At the tail of a small drone, this piece holds the antennas and must give way in a crash rather than break them. Coordinates are from the centre of the motor square on the chassis's top face, x right, y forward, z up. The chassis ends at y = -63.8 and has M2 threads at (±5, -61); a battery socket's flange ends at y = -56.7. Two video antennas with 2.5 mm stems pass through (±9.2, -71.4, -2.5). They lean 40 degrees from vertical, outward and 37.5 degrees rearward of straight sideways. A receiver dipole with a 2.5 mm sleeve lies along x at y = -69.4, z = 2.9, and its lead with a small plug goes down below the chassis. Some owners fit one upright antenna instead, with a 3.4 mm stem, at (0, -74.4). We need 5,000 a year.

Something that bends in a crash and grips without clamps points to TPU, injection moulded.

The stem holes are 2.2 mm for 2.5 mm stems, so the rubbery material holds them by itself. They lean 40 degrees across the mould's opening, so side cores form them; a drill would push the soft TPU aside and leave a rough hole of uncertain size. The material reaches 5 mm below the chassis's top there, which gives each stem a long hold.

The dipole sits in a 2.2 mm seat across the piece. A 1.6 mm slit toward the nose lets it be pressed in from the front, and a window in the floor passes its lead and plug.

A pad 2 mm thick takes the two screws on the chassis. From it two arms sweep up to 8.5 mm round the stems, joined by a cross bar. Behind the bar stands a slotted tube for the single antenna, with a bore that widens from 3.2 to 3.6 mm. The material reaches 5 mm below the tube too, and a bore that ended at z = 0 would leave the single antenna's lead no way down below the chassis. So the bore runs on through those 5 mm, 3.2 mm wide.

The model, in FreeCAD:

```python
"""Tail holder."""

from math import cos, radians, sin, tan

import FreeCAD as App
import Part
from FreeCAD import Vector

ARM = 50.2  # each rotor axis from the centre, along X and Y
M2_CLEAR = 2.2
HEAD_D = 3.6
TAIL_SCREW_AT, TAIL_PAD_T, TAIL_H, TAIL_DOWN = (5, -61), 2, 8.5, 5
TAIL_EDGE = [(2.4, -59.4, 0), (2.4, -58.5, 0), (7.3, -58.5, 2.2), (8.1, -63.5, 5), (10.9, -70, 5), (11.1, -73.8, 0.8),
             (7.4, -73.8, 0.8), (5.2, -66.5, 5), (3.8, -63.7, 2)]
TAIL_BAR_Y, TAIL_BAR_L, TAIL_BAR_H = -69.7, 4.8, 5
TAIL_SOCKET_AT, TAIL_SOCKET_D = (9.2, -71.4), 7
TAIL_TUBE_Y, TAIL_TUBE_D, TAIL_TUBE_BORE, TAIL_COLLAR_D = -74.4, 7, 3.4, 10
TAIL_SLIT = 1
AERIAL_LEAN = 40
AERIAL_SPLAY = 37.5
STEM_D = 2.5
GRIP = 0.3  # how much smaller the soft holders' holes are than what they hold
DIPOLE_Y = -69.4
DIPOLE_UP = 2.9
DIPOLE_D = 2.2
DIPOLE_SLIT = 1.6
FEED_WINDOW = [(0, -63.8, 0.6), (1.6, -65.2, 0.5), (1.6, -69.8, 0.5)]
DRAFT = tan(radians(1))
DOWN = Vector(0, 0, -1)


def polar(r, angle, centre=(0, 0)):
    return centre[0] + r * cos(radians(angle)), centre[1] + r * sin(radians(angle))


def pair(x, y):
    return [(-x, y), (x, y)]


def flipped(rows):
    return [(-x, *rest) for x, *rest in reversed(rows)]


def whole(rows):
    """An outline that is symmetric about the centre line, from its right half."""
    return rows + flipped([row for row in rows if row[0]])


def corners_of(rows):
    """Each corner with its radius and the directions to the corners before and after it."""
    points = [Vector(x, y, 0) for x, y, _ in rows]
    for k, (point, row) in enumerate(zip(points, rows)):
        back = (points[k - 1] - point).normalize()
        on = (points[(k + 1) % len(points)] - point).normalize()
        yield point, row[2], back, on


def rounded(rows):
    """A closed wire through rows of x, y, corner radius."""
    arcs = []
    for corner, radius, back, on in corners_of(rows):
        half = back.getAngle(on) / 2
        middle = corner + (back + on).normalize() * (radius / sin(half) - radius)
        arcs.append((corner + back * (radius / tan(half)), middle, corner + on * (radius / tan(half))))
    edges = []
    for (start, middle, end), following in zip(arcs, arcs[1:] + arcs[:1]):
        if (start - end).Length > 1e-6:
            edges.append(Part.Arc(start, middle, end).toShape())
        if (end - following[0]).Length > 1e-6:
            edges.append(Part.LineSegment(end, following[0]).toShape())
    return Part.Wire(edges)


def inset(rows, by):
    """The rows of a clockwise outline, moved inwards; its hollow corners are never quite sharp."""
    moved = []
    for corner, radius, back, on in corners_of(rows):
        hollow = on.cross(back).z > 0
        shift = (back + on).normalize() * (by / sin(back.getAngle(on) / 2))
        if hollow:
            corner, radius = corner - shift, (radius or 0.01) + by
        else:
            corner, radius = corner + shift, max(radius - by, 0)
        moved.append((corner.x, corner.y, radius))
    return moved


def drafted(rows, height):
    """A solid from the floor up, or down if height is negative, that narrows by the draft."""
    end = rounded(inset(rows, abs(height) * DRAFT)).translated(Vector(0, 0, height))
    return Part.makeLoft([rounded(inset(rows, 0)), end], True, True)


def aerial_hole(side):
    """The hole for the stem of a video antenna, both ways from the middle of its socket."""
    way = Vector(*polar(sin(radians(AERIAL_LEAN)), -90 + side * (90 - AERIAL_SPLAY)), cos(radians(AERIAL_LEAN)))
    middle = Vector(side * TAIL_SOCKET_AT[0], TAIL_SOCKET_AT[1], -TAIL_DOWN / 2)
    return Part.makeCylinder((STEM_D - GRIP) / 2, 4 * TAIL_DOWN, middle - way * (2 * TAIL_DOWN), way)


def feed_window():
    """The opening through the floor, where the dipole's lead and its plug go down."""
    face = Part.Face(rounded(whole(FEED_WINDOW))).translated(Vector(0, 0, DIPOLE_UP + DIPOLE_D / 2 + 0.2))
    return face.extrude(Vector(0, 0, -TAIL_H - TAIL_DOWN))


def dipole_seat():
    """The dipole's seat with its slit toward the nose, across the whole holder."""
    seat = Part.makeCylinder(DIPOLE_D / 2, 2 * ARM, Vector(-ARM, DIPOLE_Y, DIPOLE_UP), Vector(1, 0, 0))
    slit = Part.makeBox(2 * ARM, TAIL_SCREW_AT[1] - DIPOLE_Y - HEAD_D / 2, DIPOLE_SLIT,
                        Vector(-ARM, DIPOLE_Y, DIPOLE_UP - DIPOLE_SLIT / 2))
    return seat.fuse(slit)


def tail_body():
    """The holder without the holes that side cores form."""
    plate = drafted(whole(TAIL_EDGE), TAIL_H + 1)
    # the arms sweep up from the foot
    sweep = Part.Face(rounded([(-58, 0, 0), (-58, TAIL_PAD_T, 0), (-63.9, TAIL_PAD_T, 1), (-68.5, TAIL_H, 4),
                               (-74.2, TAIL_H, 2.5), (-74.2, 0, 0)]))
    sweep = sweep.rotated(Vector(0, 0, 0), Vector(1, 1, 1), 120).translated(Vector(-ARM, 0, 0))
    holder = plate.common(sweep.extrude(Vector(2 * ARM, 0, 0)))

    # cross bar
    bar = Part.Face(rounded(whole([(0, TAIL_BAR_H + 1, 20), (8, TAIL_BAR_H - 0.5, 0), (8, 0, 0)])))
    bar = bar.rotated(Vector(0, 0, 0), Vector(1, 0, 0), 90).translated(Vector(0, TAIL_BAR_Y - TAIL_BAR_L / 2, 0))
    added = [bar.extrude(Vector(0, TAIL_BAR_L, 0))]

    # below
    added.append(drafted(whole([(TAIL_SOCKET_AT[0], TAIL_BAR_Y + TAIL_BAR_L / 2, 0),
                                (TAIL_SOCKET_AT[0], TAIL_BAR_Y - TAIL_BAR_L / 2, 0)]), -TAIL_DOWN))
    rounds = [(x, y, TAIL_SOCKET_D / 2) for x, y in pair(*TAIL_SOCKET_AT)]
    rounds += [(0, TAIL_TUBE_Y + 1.8, TAIL_COLLAR_D / 2), (0, TAIL_TUBE_Y, TAIL_TUBE_D / 2)]
    for x, y, r in rounds:
        added.append(Part.makeCone(r, r - TAIL_DOWN * DRAFT, TAIL_DOWN, Vector(x, y, 0), DOWN))

    # floor between the arms, up to the end of the plate
    width = 2 * TAIL_SCREW_AT[0] + 2
    added.append(Part.makeBox(width, 3.8, TAIL_PAD_T,
                              Vector(-width / 2, TAIL_BAR_Y + TAIL_BAR_L / 2 + 1.4 - 3.8 / 2, -TAIL_PAD_T)))

    # tube for a single analogue antenna; upright
    tube_at = Vector(0, TAIL_TUBE_Y, 0)
    added.append(Part.makeCone(TAIL_TUBE_D / 2, TAIL_TUBE_D / 2 - 0.15, TAIL_H, tube_at))
    holder = holder.multiFuse(added).removeSplitter()

    holder = holder.cut(Part.makeCone(TAIL_TUBE_BORE / 2 - 0.1, TAIL_TUBE_BORE / 2 + 0.1, TAIL_H, tube_at))
    holder = holder.cut(Part.makeCylinder(TAIL_TUBE_BORE / 2 - 0.1, TAIL_DOWN, tube_at, DOWN))  # the lead's way down
    slit_l = TAIL_TUBE_D / 2 + 1
    holder = holder.cut(Part.makeBox(TAIL_SLIT, slit_l, TAIL_H,
                                     Vector(-TAIL_SLIT / 2, TAIL_TUBE_Y + TAIL_TUBE_D / 4 - slit_l / 2, TAIL_BAR_H + 1.2)))
    for x, y in pair(*TAIL_SCREW_AT):
        holder = holder.cut(Part.makeCylinder(M2_CLEAR / 2, 4 * TAIL_H, Vector(x, y, -2 * TAIL_H)))
    return holder.cut(feed_window())


holder = tail_body()
for side in (-1, 1):
    holder = holder.cut(aerial_hole(side))
holder = holder.cut(dipole_seat())

result = holder.removeSplitter()
Part.show(result)
```
